- Rear cover of a robot's head, behind a touch screen; often held by hand.
- Datum: the middle of the face; y rearward, z up.
- Front cover: meets it on a slanted plane, y = 28 + 0.16 z, where it is 214 mm wide and about 153 high. It has a lip 2 mm long, 1.6 to 2.7 mm under its skin. Its tongue, 66.8 mm wide at the tips, closes the neck opening in front of the neck, from the seam to y 17 in the middle and y 38 at the sides.
- Chassis: four bosses for 2.9 mm screws at x ±68, y 31, z 36 and -30.
- Neck: 65 mm wide, its back a ball of 37.6 mm radius about the tilt axis (along x at y 49, z -69). The head tilts 22 degrees each way.
- Sides: a 6 mm microphone at y 45, z 0, and a panel's 3.6 mm pegs at z ±28.
- Top: soft ears with oval pegs, 14.6 x 5.6 mm, at x ±60, y 52.5.
- Heat inside: 5 W, in a room of up to 35 °C.
- Load: 25 N when the robot is lifted by its head.
- One per robot, 10,000 a year.

People lift the robot by this cover, so it has a 3 mm ABS wall and four 2.9 mm screws: 25 N is about 6 N on each. The screws come from behind through 6.2 mm wells with 2 mm floors, which lie at y 31 to 33 on the chassis's bosses. At the upper two wells the seam lies at y 33.8, so these run on past it to y 31, 9.2 mm across, with a 3.4 mm hole in the floor. If they ended at the seam they would have no floor: the 5.5 mm screw heads would pass straight through, and only the lower two screws would hold, with 12.5 N on each. The wells run the way the mould opens and need no slides.

At the seam the inner half of the wall is cut back by 2.2 mm, so the front cover's lip slides in and hides any gap. The neck opening is 67 mm wide and ends in a ball of 38.6 mm radius about the tilt axis. That leaves 1 mm behind and beside the neck at every angle, too little for a finger. In front the opening runs out to the seam; there the front cover's tongue leaves about 5 mm at most, still too little.

Side pins in the mould form the 6.1 mm microphone holes, the 4 mm peg holes and the ears' slots. Those slots are 14 x 5 mm, 0.6 less than the soft pegs, which hold by their squeeze.

Nine vertical slots of 2.2 x 20 mm in the back open about 390 mm² for warm air. Whether that is enough at 35 °C needs a test.

CAD program (build123d, mm):

```python
"""Head shell. The white back of the head."""

import math
from functools import cache
from build123d import *

DRAFT, LEAST_DRAFT, LEAN = 0.7, 0.55, 1.5  # on ribs and bosses; in bores and on tall ribs; on skins at their seam
SHELL = 3
ARM_WALL = 1.5
PLATE = 2
FIT = 0.1
LARGE = dict(d=2.9, length=9.5, pilot=2.3, clear=3.4, boss=5.8, well=6.2)
FACE_Y, FACE_Z = -49, 69  # the middle of the face from the tilt axis
LIP_H = 2
MIC_D = 6
NECK_D = 65
HOOD_R = 37.6
NECK_GAP = 1
BEZEL = [(0, 101.5, -64, 71.5, 0.72, 0), (3, 104, -68.5, 73.5, 0.72, 0.01), (9, 105.8, -72.5, 75.3, 0.73, 0.05),
         (18, 106.7, -75, 76.4, 0.73, 0.1), (28, 107.2, -75.8, 77, 0.73, 0.16)]
SKULL = [(28, 107.2, -77, 77, 0.73, 0.16), (43, 105.5, -75.5, 75.6, 0.72, 0.13), (59, 100, -71.5, 71.5, 0.7, 0.1),
         (76, 88, -62, 62, 0.68, 0.06), (92, 65, -45, 45, 0.64, 0.02),
         (102, 34, -23, 23, 0.6, 0), (105, 10, -7, 7, 0.56, 0)]
HEAD_SCREWS = [(68, 36), (68, -30)]
HEAD_SCREW_Y = 31
NECK_OPENING, VENTS = NECK_D + 2 * NECK_GAP, (9, 7, 2.2, 20)  # vents: count, pitch, width, height
CHEEK_MIC_Y = 45
CHEEK_PEG_Z = 28
CHEEK_PEG_D = 4
EAR_PEG = (60, 52.5)
EAR_PEG_SIZE = (14, 5)
CUT = Mode.SUBTRACT
REARWARD = Plane(origin=(0, 0, 0), x_dir=(-1, 0, 0), z_dir=(0, 1, 0))


def tan(degrees):
    return math.tan(math.radians(degrees))


def pairs(points):
    """Each point and its twin on the other side of the robot."""
    return [(s * p[0], *p[1:]) for p in points for s in (1, -1)]


def ring(row, mid=None, side=0, lean=0):
    """A rounded outline of four curves; row: s, u0, u1, v0, v1, fullness toward u0 and u1 (0.55 is an ellipse), slant. With side, the half beyond v = mid."""
    s, u0, u1, v0, v1, k0, k1, slant = row
    u, v, edges = (u0 + u1) / 2, (v0 + v1) / 2 if mid is None else mid, []
    at = lambda a, b: (a, b, s + slant * b)
    for n, (a, b, k) in enumerate([(u1, v1, k1), (u0, v1, k0), (u0, v0, k0), (u1, v0, k1)]):
        poles = [at(a, v), at(a - math.copysign(lean * k * (b - v), a - u), v + k * (b - v)), at(u + k * (a - u), b), at(u, b)]
        if side * (b - v) >= 0:
            edges.append(Edge.make_bezier(*(poles[::-1] if n % 2 else poles)))
    return Wire(edges + [Edge.make_line(edges[-1] @ 1, edges[0] @ 0)] if side else edges)


def centred(rows):
    """Rows of a form that is alike on both sides, from s, half width, v0, v1, fullness and slant."""
    return [(r[0], -r[1], r[1], r[2], r[3], r[4], r[4], r[5] if len(r) > 5 else 0) for r in rows]


def sections(rows, inset, count):
    """Evenly spaced rows on smooth curves through the given ones, moved inward by inset, each with the slope of its skin."""
    rows = [(*r[:6], r[6] if len(r) > 6 else r[5], r[7] if len(r) > 7 else 0) for r in rows]
    steps = [math.hypot(b[0] - a[0], max(abs(q - p) for p, q in zip(a[1:5], b[1:5]))) for a, b in zip(rows, rows[1:])]
    rates = [[(q - p) / h for p, q in zip(a, b)] for a, b, h in zip(rows, rows[1:], steps)]
    slopes = [rates[0], *([2 * p * q / (p + q) if p * q > 0 else 0 for p, q in zip(a, b)] for a, b in zip(rates, rates[1:])), rates[-1]]
    even, out = [], []
    for i in range(count):
        run, k = i * sum(steps) / (count - 1), 0
        while k < len(steps) - 1 and run > steps[k]:
            run, k = run - steps[k], k + 1
        t, h = run / steps[k], steps[k]
        even.append([(1 + 2 * t) * (1 - t) ** 2 * a + t * (1 - t) ** 2 * h * p + t * t * (3 - 2 * t) * b + t * t * (t - 1) * h * q
                     for a, b, p, q in zip(rows[k], rows[k + 1], slopes[k], slopes[k + 1])])
    for i, r in enumerate(even):
        a, b, ways = even[max(i - 1, 0)], even[min(i + 1, count - 1)], (-1, 1, -1, 1)
        angles = [math.atan2(way * (b[j] - a[j]), b[0] - a[0]) for j, way in enumerate(ways, 1)]
        mean = sum(angles) / 4
        moves = [inset * min((1 - math.sin(mean) * math.sin(angle)) / math.cos(angle), 1.5) for angle in angles]
        out.append(([r[0] + inset * math.sin(mean), *(e - way * m for e, way, m in zip(r[1:5], ways, moves)), *r[5:]], mean))
    return out


def hull(rows, inset=0, side=0, mid=None, at=Plane.XY, count=10, past=(0, 0)):
    """A smooth solid through rows. side: the half beyond mid, drafted from there; inset: the room inside, which reaches past the seam and past open ends."""
    laid = sections(rows, inset, count)
    laid[0][0][0] -= past[0] * bool(inset)
    laid[-1][0][0] += past[1] * bool(inset)
    seam = mid - 0.3 * side * bool(inset) if side else mid
    return Solid.make_loft([at * ring(row, seam, side, abs(side) * tan(LEAN) / max(math.cos(slope), 0.25)) for row, slope in laid])


def peg(a, b, d, draft=DRAFT):
    """A round pin from a, where it is d across, to b; it grows by the draft on its way."""
    way = Vector(b) - Vector(a)
    plane = Plane(origin=a, z_dir=way)
    return Solid.make_cone(d / 2, d / 2 + way.length * tan(draft), way.length, plane) if draft else Solid.make_cylinder(d / 2, way.length, plane)


def hole(a, b, d):
    return peg(a, b, d, 0)


def rib(xs, ys, zs, way="+Z", r=0, draft=DRAFT):
    """A block within three ranges that grows by the draft along way; r rounds the edges that run that way."""
    spans, n = [sorted(xs), sorted(ys), sorted(zs)], "XYZ".index(way[1])
    ends, wires = spans[n] if way[0] == "+" else spans[n][::-1], []
    for end, grow in zip(ends, (0, abs(ends[1] - ends[0]) * tan(draft))):
        (u0, u1), (v0, v1) = spans[(n + 1) % 3], spans[(n + 2) % 3]
        corners = [(end, u0 - grow, v0 - grow), (end, u1 + grow, v0 - grow), (end, u1 + grow, v1 + grow), (end, u0 - grow, v1 + grow)]
        face = Face(Wire.make_polygon([c[-n:] + c[:-n] for c in corners]))
        wires.append((face.fillet_2d(r + grow, face.vertices()) if r else face).outer_wire())
    return Solid.make_loft(wires, ruled=True)


def span(size, middle=0):
    return middle - size / 2, middle + size / 2


def bullet(r, plane, length):
    """Half a ball on the plane, and a shank below it."""
    nose = Edge.make_three_point_arc((r, 0, 0), Vector(1, 0, 1).normalized() * r, (0, 0, r))
    shank = Wire.make_polygon([(0, 0, r), (0, 0, -length), (r, 0, -length), (r, 0, 0)], close=False)
    return plane * Solid.revolve(Face(Wire([nose, *shank.edges()])), 360, Axis.Z)


def toward(a, b, length):
    return Vector(a) + (Vector(b) - Vector(a)).normalized() * length


def well(a, b, screw, wall):
    """The wall of a screw well whose floor seats at a."""
    return peg(a, b, screw["well"] + 2 * wall)


def well_bore(a, b, screw, floor):
    return peg(toward(a, b, floor), b, screw["well"]).fuse(hole(toward(a, b, -1), toward(a, b, floor + 1), screw["clear"]))


@cache
def skull_skin(inset=0):
    return hull(centred(SKULL), inset, at=REARWARD, count=12, past=(0.5, 0))


def head_lip(outer, inner, y0, y1):
    """The step round the head's seam, between two depths under the bezel's skin."""
    s, half, low, high, k, slant = BEZEL[-1]
    outlines = [REARWARD * ring((s + y0, inset - half, half - inset, low + inset, high - inset, k, k, slant)) for inset in (outer, inner)]
    return Solid.extrude(Face(outlines[0], outlines[1:]), (0, y1 - y0, 0))


def neck_opening():
    """A slot for the collar, which ends in a ball about the tilt axis."""
    r, axis = HOOD_R + NECK_GAP, Plane(origin=(0, -FACE_Y, -FACE_Z), x_dir=(0, 0, 1), z_dir=(0, 1, 0))
    return bullet(r, axis, -FACE_Y) & rib(span(NECK_OPENING), (r + 1 - FACE_Y, -1), (-90, -45), "-Y", draft=LEAST_DRAFT)


def head_wells():
    return [well_bore((x, HEAD_SCREW_Y, z), (x, 110, z), LARGE, PLATE) for x, z in pairs(HEAD_SCREWS)]


def cheek_sockets(s):
    sockets = (0, MIC_D + FIT), (CHEEK_PEG_Z, CHEEK_PEG_D), (-CHEEK_PEG_Z, CHEEK_PEG_D)
    return [hole((s * 95, CHEEK_MIC_Y, z), (s * 130, CHEEK_MIC_Y, z), d) for z, d in sockets]


def ear_peg(s, top, more=0):
    (x, y), (length, width) = EAR_PEG, EAR_PEG_SIZE
    return rib(span(length + more, s * x), span(width + more, y), (61, top), r=(width + more) / 2 - 0.2, draft=0)


count, pitch, width, height = VENTS
wells = [well((x, HEAD_SCREW_Y, z), (x, 110, z), LARGE, ARM_WALL) for x, z in pairs(HEAD_SCREWS)]
with BuildPart() as shell:
    add(skull_skin())
    add(skull_skin(SHELL).cut(*wells), mode=CUT)
    # The upper wells run on past the seam, to make room for their floors
    add([well((x, HEAD_SCREW_Y, z), (x, HEAD_SCREW_Y + 5, z), LARGE, ARM_WALL) for x, z in pairs(HEAD_SCREWS[:1])])
    add([head_lip(SHELL / 2, SHELL + 1, -1, LIP_H + 0.2), neck_opening(), *head_wells()], mode=CUT)
    add([*cheek_sockets(1), *cheek_sockets(-1), ear_peg(1, 90), ear_peg(-1, 90)], mode=CUT)
    with BuildSketch(Plane.XZ.offset(-90)):
        with GridLocations(pitch, 0, count, 1):
            SlotOverall(height, width, rotation=90)  # vents
    extrude(amount=-30, mode=CUT)

result = shell.part
```
